- Sits on a clamped 8 mm axle, between a wheel bearing and a side plate, and passes on the clamping force of about 3,100 N.
- Datum: the bearing's outer face. The aluminium plate's face is 6 mm away.
- The bearing's inner ring is 12.5 mm across outside; its seal and outer ring turn with the wheel.
- The plate has a slot 8.6 mm wide and 17.6 mm long, along which the axle is adjusted.
- The wheel's hub turns round the bearing. Its bore is 22 mm and ends 2.5 mm from the datum.
- Grit and splashes come in from the side and should be kept off the bearing's seal.
- 1,200 a year.

One turned piece does three jobs here: it sets the distance, spreads the clamping force and shields the bearing. It is 6 mm long, in 303 stainless, with an 8.1 mm bore.

The nose is 12 mm across, so it touches only the inner ring. At the plate, a foot of 16 mm bridges the slot. About 60 mm2 of it bears on the aluminium, which gives 3,100 / 60 = 52 MPa; a 12 mm foot would leave far less beside the slot.

Between them stands a collar of 21.4 mm. It begins 0.7 mm from the bearing and lies in the hub's mouth with 0.3 mm of gap all round, so grit has only a narrow way in. It rubs on nothing, and so adds no drag, but it is no seal against water. Foot and collar are turned on the bar; the nose follows with the foot held in a collet.

The part in CadQuery (millimetres):

```python
"""Idler spacer."""

import cadquery as cq

EDGE = 0.3
LARGE_W = 7
LARGE_COLLAR = 12
SLEEVE_BORE = 8.1
GAP = 34
INSIDE = GAP / 2
TUBE_L = 8  # of the tube on the axle that keeps the wheel's two bearings apart
SPACER_L = INSIDE - TUBE_L / 2 - LARGE_W
SPACER_NOSE, SPACER_FOOT_D, SPACER_FOOT_T = 0.7, 16, 3
SHIELD_D = 21.4  # lies in the hub's mouth: keeps dirt out, and the spacer in place when the axle is out

spacer = (
    cq.Workplane("XY")
    .circle(LARGE_COLLAR / 2)
    .extrude(SPACER_NOSE)
    .faces(">Z")
    .workplane()
    .circle(SHIELD_D / 2)
    .extrude(SPACER_L - SPACER_FOOT_T - SPACER_NOSE)
    .faces(">Z")
    .workplane()
    .circle(SPACER_FOOT_D / 2)
    .extrude(SPACER_FOOT_T)
    .faces(">Z")
    .workplane()
    .hole(SLEEVE_BORE)
)
spacer = spacer.faces(">Z").edges().chamfer(EDGE)
spacer = spacer.faces("<Z").edges(cq.selectors.RadiusNthSelector(0)).chamfer(EDGE)

result = spacer
```
